Design an intermediate gear for a servo train: 17 N mm at stall, 1,170 rpm running free, greased. It spins on a ground steel stem of 1.38 mm. Z is from the mounting face.

- Driven by: 11 teeth, module 0.2, shift +0.4, teeth 0.026 mm over nominal; 6.0 mm away, Z = 1.5 to 3.1.
- Drives: 38 teeth, module 0.25, shift -0.4, teeth 0.073 mm under nominal; 6.0 mm away, Z = 3.25 to 4.55.
- Backlash: 0.04 mm a pair.
- Below: a bush nose, 1.9 mm across, top at Z = 2.15. This gear rests on it and must find it before the stem is fitted.
- Beside the nose, a wheel turns with its top at Z = 1.5; keep 0.2 mm clear when float brings the two 0.2 mm closer.
- Above: the output gear's underside at Z = 5.0, with a 0.15 mm fillet round the stem. It can push down with 40 N.

The housing is 10.6 mm wide inside. Quantity: 50,000 a year. The works has no hob finer than module 0.3.

Centres and mates fix the teeth: a 49-tooth wheel at module 0.2 and a 10-tooth pinion at module 0.25. Both are too fine for the hobs, so wheel and pinion are moulded as one from 42CrMo4 powder, reamed and hardened to 50 HRC. The pinion takes 17 / 1.25 = 13.6 N, or about 140 MPa at its teeth.

The wheel is 10.04 mm across and 0.9 mm thick, with its underside at Z = 1.9, which keeps the gap to the wheel below. A groove thins its web. Pinion teeth are 0.13 module thicker, to widen their tips.

A 0.3 mm deep recess drops over the bush's nose and holds the gear in place until the stem arrives. Its flat floor is the thrust face. The bore is 1.40 mm, for 0.02 mm of play; its countersunk top clears the shaft's fillet. A length of 3.05 mm leaves 0.05 mm under the output gear.

The part in build123d (millimetres):

```python
"""Second gear; z = 0 is the wheel's underside, 1.9 mm above the mounting face. Its recess finds the bush's nose before the stem comes, and the recess's flat floor is the thrust face"""

import math
from typing import NamedTuple
from build123d import *

class Gear(NamedTuple):
    module: float
    teeth: int
    shift: float
    thicker: float = 0.0  # added to each tooth at the pitch circle

    @property
    def tip_d(self):
        return self.module * (self.teeth + 2 + 2 * self.shift)

    @property
    def root_d(self):
        return self.module * (self.teeth - 2.5 + 2 * self.shift)


def stage(module, pinion_teeth, wheel_teeth, stout):
    """Pinion and wheel. The pinion's teeth are stout modules thicker, which widens their tips; the wheel's give that up, and the backlash."""
    return Gear(module, pinion_teeth, SHIFT, stout * module), Gear(module, wheel_teeth, -SHIFT, -stout * module - BACKLASH)


PRESSURE_ANGLE, SHIFT, BACKLASH = 20, 0.4, 0.04
STOUT, ROOT_ROUND = 0.13, 0.5  # in modules
FIRST_PINION, SECOND_WHEEL = stage(0.2, 11, 49, STOUT)
SECOND_PINION, THIRD_WHEEL = stage(0.25, 10, 38, STOUT)
SECOND_FACE = 0.9
SECOND_Z = 1.9
OUTPUT_Z = 5.0
THRUST_GAP = 0.05
SECOND_L = OUTPUT_Z - SECOND_Z - THRUST_GAP
COLLAR_H = 0.1
WHEEL_RIM, WEB_SHARE = 0.6, 0.6
EDGE = 0.1
SECOND_BORE = 1.4
LEAD_IN = 0.3
STEM_ROOT_R = 0.15
NOSE_D = 1.9
NOSE_RECESS_H = 0.3
UP = (Align.CENTER, Align.CENTER, Align.MIN)


def polar(r, angle):
    return r * math.cos(angle), r * math.sin(angle)


def gear_outline(gear):
    """Involute teeth, the first of them on +X. The wheels' gaps end in a full round."""
    alpha = math.radians(PRESSURE_ANGLE)
    base, root, tip = gear.module * gear.teeth / 2 * math.cos(alpha), gear.root_d / 2, gear.tip_d / 2
    involute = lambda a: math.tan(a) - a
    thickness = gear.module * (math.pi / 2 + 2 * gear.shift * math.tan(alpha)) + gear.thicker
    half = lambda r: thickness / (gear.module * gear.teeth) + involute(alpha) - involute(math.acos(min(base / r, 1)))
    wheel, pitch = gear.shift < 0, 2 * math.pi / gear.teeth
    foot = max(base, root + ROOT_ROUND * gear.module if wheel else root)
    gap = foot if wheel else root
    flank = (foot, (foot + tip) / 2, tip)
    with BuildLine() as tooth:
        for side in (-1, 1):
            ThreePointArc(*(polar(r, side * half(r)) for r in flank))
            if gap < foot:
                Line(polar(gap, side * half(gap)), polar(foot, side * half(foot)))
        ThreePointArc(polar(tip, -half(tip)), (tip, 0), polar(tip, half(tip)))
        ThreePointArc(polar(gap, half(gap)), polar(root, pitch / 2), polar(gap, pitch - half(gap)))
    return Face(Wire([place * edge for place in PolarLocations(0, gear.teeth).local_locations for edge in tooth.edges()]))


def section(points):
    """Half a section through the Z axis, from (diameter, z) corners."""
    with BuildSketch(Plane.XZ) as half:
        with BuildLine():
            Polyline([(d / 2, z) for d, z in points], close=True)
        make_face()
    return half.sketch


def compound_gear(wheel, face, pinion, pinion_face, length, bore):
    """Wheel, pinion and thrust collar in one piece; bore: the (diameter, z) corners of the reamed hole, from below"""
    with BuildPart() as gear:
        extrude(Rot(Z=180 / wheel.teeth) * gear_outline(wheel), amount=face)
        # Groove that leaves a web between pinion and rim
        inner, outer, web = pinion.tip_d + 2 * EDGE, wheel.root_d - 2 * WHEEL_RIM, WEB_SHARE * face
        revolve(section([(inner, face), (outer, face), (outer - LEAD_IN, web), (inner + LEAD_IN, web)]), mode=Mode.SUBTRACT)
        extrude(gear_outline(pinion), amount=face + pinion_face)
        Cylinder(pinion.root_d / 2, length, align=UP)
        revolve(section([(0, 0), *bore, (0, length)]), mode=Mode.SUBTRACT)
    return gear.part


recess = [(NOSE_D + 4 * EDGE, 0), (NOSE_D + 2 * EDGE, NOSE_RECESS_H)]
bore = [*recess, (SECOND_BORE, NOSE_RECESS_H), (SECOND_BORE, SECOND_L - STEM_ROOT_R), (SECOND_BORE + 2 * STEM_ROOT_R, SECOND_L)]

result = compound_gear(SECOND_WHEEL, SECOND_FACE, SECOND_PINION, SECOND_L - SECOND_FACE - COLLAR_H, SECOND_L, bore)
```
